The sweeping roller needs a housing that floats with the floor and leads the dirt to the bin. Datum: the roller's axis at the robot's middle.

- Roller: 40 mm across, from 84.3 mm right to 76.5 mm left. Its left end sits in a fixed cap with a 12 mm square neck, out to 87 mm, put in from below.
- Gearbox: on the right, against a face at 87 mm. Its shaft is 6.4 mm, its two 2.2 mm screws 26.7 behind and 2.6 up, and 2.1 ahead and 26.8 up.
- Hinge: chassis slots 4.2 mm wide, 83 to 87.2 mm to each side, 55 ahead, 3.5 down.
- Rubber throat: grips a spigot of 64 x 18 mm, centred 5 behind, top 26 up.
- Floor guard: meets the housing 12 below. Four barbs, 45 to each side and 25.2 ahead and behind, catch edges 1.5 below.

A jam gives 0.15 N m. 300,000 a year.

I mould tunnel, throat and hinge arms as one piece in ABS, so that roller, gearbox and hinge keep their places to each other.

The tunnel is an arch with 2 mm walls and an inside radius of 21.2 mm. This leaves 1.2 mm round the roller: close enough to guide the air, wide enough for the fins to turn freely. Above it the throat rises as a rectangular spigot with an opening of about 60 x 14 mm.

Two arms, 7 mm wide and 4 mm high, reach forward and end in pivots of 3.96 mm, which turn freely in the 4.2 mm slots. The left wall has a notch, 12.4 mm wide and open at the bottom, so that the cap drops out with the roller once the guard is off. Its flats keep the cap from turning.

Solid blocks on the right take the gearbox's screws. The mould parts at the height of the pivots, so these come out round, and one slide makes the holes for shaft and screws.

The part in CadQuery (millimetres):

```python
"""Roller frame.

The origin is on the floor under the robot's centre: +x to its left, +y to its tail, +z up. The roller's axis lies at y = -12, z = 20.
"""

from math import cos, radians, sin, tan
import cadquery as cq

DRAFT = 0.5
SMALL_PILOT = 1.75
SIDES = (1, -1)
IDLER_PINION, ROLLER_WHEEL = (0.8, 18, 0), (0.8, 30, 0)
ROLLER_Y = -12
ROLLER_Z = 20
FRAME_X, FRAME_BOTTOM, TUNNEL_R = 87, 8, 21.2
FRAME_PIVOT = (-67, 16.5)
FRAME_ARM = (76, 83)
ROLLER_LINE = 130
THROAT, THROAT_Z = (-32, 32, -16, 2), 46
HOOK_X, HOOK_W = 45, 10
LEAN = tan(radians(DRAFT))


def polar(r, angle, origin=(0, 0)):
    return origin[0] + r * cos(radians(angle)), origin[1] + r * sin(radians(angle))


def grown(box, by):
    return box[0] - by, box[1] + by, box[2] - by, box[3] + by


def block(x0, x1, y0, y1, start, end, r=0):
    """A rectangle drawn from one level to another; its walls lean in by the draft on the way."""
    sketch = cq.Sketch().rect(x1 - x0, y1 - y0)
    if r:
        sketch = sketch.vertices().fillet(r)
    return (
        cq.Workplane("XY", origin=((x0 + x1) / 2, (y0 + y1) / 2, start))
        .placeSketch(sketch)
        .extrude(end - start, taper=DRAFT)
    )


def pitch_r(gear):
    return gear[0] * gear[1] / 2


ROLLER_IDLER = polar(pitch_r(ROLLER_WHEEL) + pitch_r(IDLER_PINION), ROLLER_LINE)
ROLLER_LUGS = [polar(18.8, ROLLER_LINE + a, ROLLER_IDLER) for a in (90, -90)]
FRAME_SCREWS = [(ROLLER_Y - x, ROLLER_Z + y) for x, y in ROLLER_LUGS]
CAP_NECK = 12


def tunnel(r, half, level):
    """The roller's tunnel of that radius; its walls lean in upward from the level."""
    lean = LEAN * (ROLLER_Z + r - level)
    arch = (
        cq.Workplane("YZ")
        .polyline([
            (ROLLER_Y - r - lean, level),
            (ROLLER_Y + r + lean, level),
            (ROLLER_Y + r, ROLLER_Z + r),
            (ROLLER_Y - r, ROLLER_Z + r),
        ])
        .close()
        .extrude(100, both=True)
        .edges("|X and >Z")
        .fillet(r - 0.5)
    )
    return arch.intersect(block(-half, half, -60, 60, level, 60))


def frame_notches():
    """The throat, and the notch for the roller's cap."""
    throat = block(*grown(THROAT, -1.6), ROLLER_Z, THROAT_Z, 2)
    cap = block(
        80, 95, ROLLER_Y - CAP_NECK / 2 - 0.2, ROLLER_Y + CAP_NECK / 2 + 0.2,
        FRAME_BOTTOM, ROLLER_Z + CAP_NECK / 2 + 0.05,
    )
    return throat, cap


def frame_holes():
    outside = cq.Workplane("YZ", origin=(-FRAME_X - 1, 0, 0))
    screws = outside.pushPoints(FRAME_SCREWS).circle(SMALL_PILOT / 2).extrude(1 + 7)
    shaft = outside.pushPoints([(ROLLER_Y, ROLLER_Z)]).circle(8 / 2).extrude(1 + 2.4)
    return screws, shaft


def make_roller_frame():
    (y, z), outer = FRAME_PIVOT, TUNNEL_R + 2
    part = (
        tunnel(outer, FRAME_X, z)
        .union(block(-FRAME_X, FRAME_X, ROLLER_Y - outer - 0.2, ROLLER_Y + outer + 0.2, z, FRAME_BOTTOM))
        .union(block(*THROAT, 30, THROAT_Z, 3.6))
    )
    for sy, sz in FRAME_SCREWS:
        low, start = (sy - 4.5, z) if sy > 0 else (sy - 3, 38)
        part = part.union(block(-FRAME_X, -FRAME_X + 8.5, low, sy + 3, start, sz + 3))

    arm_y0, arm_y1 = y - 2, ROLLER_Y - TUNNEL_R - 1
    arm = cq.Sketch().rect(arm_y1 - arm_y0, 4).vertices("<X").fillet(1.99)
    for s in SIDES:
        part = part.union(
            cq.Workplane("YZ", origin=(s * FRAME_ARM[0], (arm_y0 + arm_y1) / 2, z))
            .placeSketch(arm)
            .extrude(s * (FRAME_ARM[1] - FRAME_ARM[0]))
        )
        part = part.union(
            cq.Workplane("YZ", origin=(s * FRAME_ARM[1], y, z))
            .circle(3.96 / 2)
            .extrude(s * (FRAME_X - FRAME_ARM[1]))
        )

    part = part.union(
        cq.Workplane("XY", origin=(0, ROLLER_Y, z - 1))
        .rarray(2 * HOOK_X, 2 * (TUNNEL_R + 4 - 1.4), 2, 2)
        .rect(HOOK_W + 2, 2.6)
        .extrude(3)
    )

    for tool in (tunnel(TUNNEL_R, FRAME_X - 2, FRAME_BOTTOM), *frame_notches(), *frame_holes()):
        part = part.cut(tool)
    return part


result = make_roller_frame()
```
